A docking sensor looks forward from the top of a vehicle's bumper rail, where feet and loose parts can strike it. It needs a base that also shields it from the front and below. Datum: the rail's front face and top, at mid-width; x forward, y across, in mm.
- The sensor covers x -30 to -2 and y ± 42. Its M5 screws, at x -16 and y ± 32, go on into threads in the rail.
- The rail's long edges are rounded at 9, so its flat top ends at x -9.
- A rubber contact edge lies in front of the rail, up to x 60, with its top 1 below the rail's. It must touch an obstacle first, by at least 5.
- Behind is a cabinet at x -45; to each side a strap starts at y 81.
- A foot may press on the front with 500 N.
- 40 needed yearly.

A flat plate under the sensor does both jobs if it juts out far enough. I make it 82 x 110 mm, from x -32 to 50. The sensor's front is then 52 mm behind the plate's, and the rubber edge still leads by 10 mm.

The overhang sets the thickness. A 500 N foot at the tip has a 59 mm lever to the end of the rail's flat top: 29.5 N m on a section 110 mm wide. In 3 mm S235 that is 179 MPa against 235, without counting on the rubber below.

Two 5.5 mm holes let the sensor's own screws clamp the plate to the rail, so it needs no others. It is laser-cut with 6 mm corners, tumbled, because shins pass here, and powder-coated.

CAD program (build123d, mm):

```python
"""Sensor guard. x = 0 is the plate's middle, 9 ahead of the rail's front face; GUARD_X and DOCK_X count from the vehicle's middle."""

from build123d import *

CLEAR = {3: 3.4, 4: 4.5, 5: 5.5, 6: 6.6, 8: 9, 10: 11, 12: 13.5, 16: 17.5, 20: 22}  # ISO 273 medium
GUARD = (82, 110, 3)
GUARD_X = 2624
DOCK_X = 2599
DOCK_SCREWS = (-32, 32)


def outline(points, radius=0):
    with BuildSketch(mode=Mode.PRIVATE) as sketch:
        with BuildLine():
            Polyline(*points, close=True)
        make_face()
        if radius:
            fillet(sketch.vertices(), radius)
    return sketch.sketch if sketch.sketch.face().normal_at().Z > 0 else Sketch([-sketch.sketch.face()])


def span(x0, x1, y0, y1, radius=0):
    return outline([(x0, y0), (x1, y0), (x1, y1), (x0, y1)], radius)


def oblong(size, at=(0, 0), radius=0):
    return span(at[0] - size[0] / 2, at[0] + size[0] / 2, at[1] - size[1] / 2, at[1] + size[1] / 2, radius)


def holes(points, diameter, z0, z1):
    add([Solid.make_cylinder(diameter / 2, z1 - z0, Plane((x, y, z0))) for x, y in points], mode=Mode.SUBTRACT)


def block(sketch, z0, z1):
    extrude(Pos(0, 0, z0) * sketch, z1 - z0, dir=(0, 0, 1))


with BuildPart() as piece:
    block(oblong(GUARD, radius=6), 0, GUARD[2])
    holes([(DOCK_X - GUARD_X, y) for y in DOCK_SCREWS], CLEAR[5], 0, GUARD[2])

result = piece.part
```
